If the controller fails, a robot's base joint must be halted by a fixed pin. Heights are from the base's top face. The pin stands in a 40 H7 socket, 50 mm deep, and is kept from coming out by a 30 mm washer screwed to that face 31 mm from the pin's axis. A lug on the turning part strikes it between 42 and 72 mm, at a radius of 240, through a soft sleeve 40 mm across that is glued over the pin's top 40 mm. It must hold the drive's peak of 4,900 N m from either side without yielding; a blow at full speed may bend it but must not snap it. Indoors, 300 a year.

The lug pushes with 4,900 / 0.24 = 20.4 kN at a mean height of 57 mm. The weakest section is at the top of the root radius, 54 mm below that. On a 29.9 mm pin the stress is 20,400 × 54.4 / 2,624 = 423 MPa.

42CrMo4 bar, bought quenched and tempered, yields at about 650 MPa, so the pin holds the drive. It is not hardened further, because a harder pin would be likelier to snap in a full-speed blow. For the same reason the step from shank to pin has a radius of 4 mm.

That step lies 1.4 mm below the face, so the washer laps the 40 mm shank and clears the radius. The pin ends at 72 mm, level with the top of the contact. It is a plain two-diameter turned part, zinc-plated.

CAD program (OpenSCAD, mm):

```openscad
// Stop pin.

$fn = 96;

LEAD_IN = 0.8;
PLAY = 0.04;

// A spigot for a bore.
function slip(d) = d - PLAY;

STOP_D = 30;
STOP_LENGTH = 72;
STOP_SHANK = 40;
STOP_SOCKET = 50;
// the pin bends over a rounded root; its shoulder is sunk so that the keeper clears the radius
STOP_ROOT_R = 4;
STOP_SHOULDER = 1.4;

// Points of an arc about a centre, from one angle to another.
function arc(centre, r, from, to, steps = $fn / 4) =
    [for (i = [0:steps])
        let (a = from + (to - from) * i / steps)
        centre + r * [cos(a), sin(a)]];

module pin() {
    shank_r = slip(STOP_SHANK) / 2;
    pin_r = (STOP_D - 0.1) / 2;

    rotate_extrude()
        polygon(concat(
            [
                [0, -STOP_SOCKET],
                [shank_r - LEAD_IN, -STOP_SOCKET],
                [shank_r, -STOP_SOCKET + LEAD_IN],
                [shank_r, -STOP_SHOULDER - LEAD_IN],
                [shank_r - LEAD_IN, -STOP_SHOULDER]
            ],
            arc([pin_r + STOP_ROOT_R, -STOP_SHOULDER + STOP_ROOT_R], STOP_ROOT_R, 270, 180),
            [
                [pin_r, STOP_LENGTH - LEAD_IN],
                [pin_r - LEAD_IN, STOP_LENGTH],
                [0, STOP_LENGTH]
            ]
        ));
}

pin();
```
